The two end frames of an indoor gantry are joined along each side by a beam. This part is the end fitting by which a beam bolts to a post, so that the gantry can be taken apart.

Measured from the beam's axis:
- The beam is an 80 x 80 x 4 mm steel tube with a square end, and stays on the fitting for good.
- The post is 80 mm wide and ends 40 mm above the axis. Nothing may stand above it.
- The post has two holes for M12 bolts on its centre line, 75 and 125 mm below the axis.
- Braking of the gantry's shuttle bends the joint by up to 150 N m, either way.
- The joint stands in a dry hall.
- 24 are needed a year.

The bolts sit below the beam, where a spanner reaches them, so the fitting is a flat plate that hangs down past the tube. Laser-cut S235 suits the weld and gives outline and holes in one cut.

The plate is 100 mm wide, which leaves 10 mm beside the tube on each side for a fillet weld. It is 190 mm high: its top is flush with the post and it ends 25 mm below the lower bolt. The tube's top is flush with it too, so no fillet weld fits along that edge, and a plain edge would leave that side of the tube unwelded. The plate's top edge therefore has a 3 mm x 45° bevel on the beam's side, to be filled with weld and ground flush. The holes are 13.5 mm, so the M12 bolts go in with some error in the frames.

Thickness follows from bending. With 10 mm the section at the upper hole would be (100 - 13.5) x 10² / 6 = 1,442 mm³, and 150 N m would give 104 MPa, under half of the steel's 235 MPa yield. That covers a single stop, but the load returns with every stroke of the shuttle. Beside the weld under the tube the 10 mm section would be 100 x 10² / 6 = 1,667 mm³, and 150 N m one way alone would make the stress swing by 90 MPa. Next to a fillet weld, steel bears a swing of only about 50 MPa for good, so a 10 mm plate could crack in time. The plate is therefore 20 mm thick, which makes that section 100 x 20² / 6 = 6,667 mm³: even the full swing of 300 N m then gives 45 MPa. With a fitting at each end, the beam's designer is asked for a beam 20 mm shorter than 10 mm plates would need, and for bolts 10 mm longer. The corners have a 6 mm radius.

CAD program (build123d, mm):

```python
"""Beam plate. The origin is at the plate's middle, 55 mm below the beam's axis; +Y is up."""

from build123d import *

CLEAR = {3: 3.4, 4: 4.5, 5: 5.5, 6: 6.6, 8: 9, 10: 11, 12: 13.5, 16: 18}
SPLICE, SPLICE_T, SPLICE_R = (100, 190), 20, 6  # end plates by which the long members bolt to the two portal frames
BEAM_BOLTS = (-20, -70)
BEVEL = 3  # along the top edge on the beam's side (+Z), for the weld to the tube
size = SPLICE
bolts = [(0, z) for z in BEAM_BOLTS]

with BuildPart() as plate:
    with BuildSketch():
        RectangleRounded(*size, SPLICE_R)
        with Locations(*bolts):
            Circle(CLEAR[12] / 2, mode=Mode.SUBTRACT)
    extrude(amount=SPLICE_T)
    split(bisect_by=Plane((0, SPLICE[1] / 2 - BEVEL, SPLICE_T), z_dir=(0, 1, 1)), keep=Keep.BOTTOM)

result = plate.part
```
